A hydraulic cylinder lifts a steel suction tube about a hinge at the rear. A pair of these parts under the tube joins tube, hinge and cylinder; 60 a year. x is along the robot, rearward positive, and z is height above the ground with the tube down.

The tube is 80 mm in diameter, its axis at z 224, and must not be pierced. The hinge boss, 30 mm in diameter, is at x 308, z 163. The cylinder's 16 mm pin is at x -99, z 162. Its eye is 20 mm wide and swings between the pair, so the inner faces stand 11 mm either side of the middle. The cylinder pushes with 7.4 kN, half on each part, forward and 18 to 30 degrees up from the tube's line. Hydraulic fittings stand up to z 162 between x 150 and 230. An M5 screw for the earth lead goes in at x 270, z 176. Wet, dirty, hosed down daily.

The force has to enter a thin tube without denting it, so I spread it along a rail that is welded to the tube over nearly 450 mm. It is laser-cut from 5 mm stainless 316, and 3.7 kN on the 16 mm pin hole gives 46 MPa.

The top edge is straight at z 185.5, where the rail's inner edge meets the round tube. The outer edge stands about 1.8 mm off, which makes a ready groove for the weld. The bottom edge runs at z 167, 5 mm over the fittings.

Only the two pins need more depth, so the rail has round lobes there: 18 mm radius at the cylinder, leaving 10 mm round the hole, and 21 mm at the hinge, round a 30.4 mm hole for the boss. The front end slopes up to the tube and is blunted. The pin hole is reamed through both rails after welding, so the pin goes in straight.

The part in build123d (millimetres):

```python
"""Cradle rail, drawn flat: x is the robot's x, y is the height above the ground, and the thickness runs along z."""

import math
from functools import cache
from build123d import *

CUT_PLAY = 0.4  # a tab or pilot in a laser-cut opening
FRAME_T = 5
BOSS_D = 30
BOND_SCREW = 5
BOND_RAIL = (270, 176)
TUBE_D = 80
TUBE_Z = 224
HINGE = (308, 163)
ROD_PIN = (-99, 162)
PIN_D = 16
RAIL_Y, RAIL_X, RAIL_BOTTOM, RAIL_LOBE_R, HINGE_LOBE_R = 11, (-136, 320), 167, 18, 21
RAIL_TOP = TUBE_Z - math.sqrt((TUBE_D / 2) ** 2 - RAIL_Y**2)


@cache
def make_cradle_rail():
    with BuildPart() as rail:
        with BuildSketch() as outline:
            Polygon((RAIL_X[0], RAIL_TOP), (ROD_PIN[0] - RAIL_LOBE_R / 2, RAIL_BOTTOM), (RAIL_X[1], RAIL_BOTTOM), (RAIL_X[1], RAIL_TOP), align=None)
            with Locations((RAIL_X[0], RAIL_TOP)):
                Rectangle(RAIL_LOBE_R, 2 * FRAME_T, mode=Mode.SUBTRACT)  # blunts the nose
            with Locations(ROD_PIN):
                Circle(RAIL_LOBE_R)
            with Locations(HINGE):
                Circle(HINGE_LOBE_R)
                Circle((BOSS_D + CUT_PLAY) / 2, mode=Mode.SUBTRACT)
            fillet([v for v in outline.vertices() if abs(v.Y - RAIL_BOTTOM) < 1e-3], FRAME_T)
        extrude(amount=FRAME_T)
        with Locations(ROD_PIN):
            Hole(PIN_D / 2)
        with Locations(BOND_RAIL):
            Hole(BOND_SCREW / 2)
    return rail.part


result = make_cradle_rail()
```
